When a robot jacks up a rack, the rack should rest on something that grips and doesn't scratch. Two of these lie along the deck's sides. Datum: the deck's middle and its top face.

- Stiff bars under the deck run from x = 140 to 210 on each side.
- Load: 400 kg on the pair, up to 60 mm off-centre; braking at 1.5 m/s², and at 1.8 m/s² when the power fails.
- Screw heads stand up to 3 mm above the deck: 14 mm heads at x = 180, y = ±147 and ±207, and 9.5 mm heads at x = 175, y = ±50 and ±260. They must stay reachable.
- A socket beside the pad stands 9 mm high, and the rack must not touch it.
- Openings of 28 mm diameter at x = 127, y = ±285 stay free.
- Oil and dirt from wheels and racks. 800 a year.

The socket decides the thickness: 12 mm keeps the rack 3 mm above it and well clear of the screw heads. The width is that of the bar below, 70 mm, so the load goes straight down into it and not into thin sheet.

At 560 mm long the pad has about 37,000 mm² of face. The worse-loaded one takes 2.6 kN, about 0.07 MPa, so it hardly squeezes. Even the hardest braking asks a grip of only 0.18. NBR stands the oil.

Eight 17 mm holes let a key reach every screw. The corners are rounded to 15 mm; a square one would just touch the 28 mm openings. It is a flat shape with holes, so a steel-rule die cuts it from sheet in one stroke. It is the same on both sides of the robot, turned end for end, and is glued down.

CAD program (CadQuery, mm):

```python
"""Deck pad. The origin is the middle of its underside, which lies on the deck's top face, 175 to the side of the deck's middle."""

import cadquery as cq

SIDES = (1, -1)
CORNERS = ((1, -1), (-1, -1), (1, 1), (-1, 1))
PAD_X, PAD_W, PAD_L, PAD_T, PAD_R, HEAD_ROOM = 175, 70, 560, 12, 15, 17  # rack pads
CHAIN_PITCH = 12.7
CHAIN_SPAN = 28
CHAIN_SLACK = 1
YOKE_Y = (CHAIN_SPAN * CHAIN_PITCH - CHAIN_SLACK) / 2
YOKE_X = 180
YOKE_SCREWS = 60
FRAME_Y = 312
FRAME_BAR = 40
PAYLOAD_Y = 100
DOWEL_X = 60


def grid(across, along, x=0, y=0):
    return [(x + i * across / 2, y + j * along / 2) for j in (-1, 1) for i in (-1, 1)]


YOKE_TOPS = [(i * YOKE_X, j * YOKE_Y + s * YOKE_SCREWS / 2) for i, j in CORNERS for s in SIDES]
PAN_SCREWS = grid(2 * PAD_X, PAD_L - 40) + grid(2 * PAD_X, PAYLOAD_Y) + grid(2 * DOWEL_X, 2 * FRAME_Y - FRAME_BAR / 2)
PAD_HOLES = [(x - PAD_X, y) for x, y in YOKE_TOPS + PAN_SCREWS if x >= PAD_X]

result = (
    cq.Workplane("XY")
    .box(PAD_W, PAD_L, PAD_T, centered=(True, True, False))
    .edges("|Z")
    .fillet(PAD_R)
    .faces(">Z")
    .workplane(origin=(0, 0, PAD_T))
    .pushPoints(PAD_HOLES)
    .hole(HEAD_ROOM)
)
```
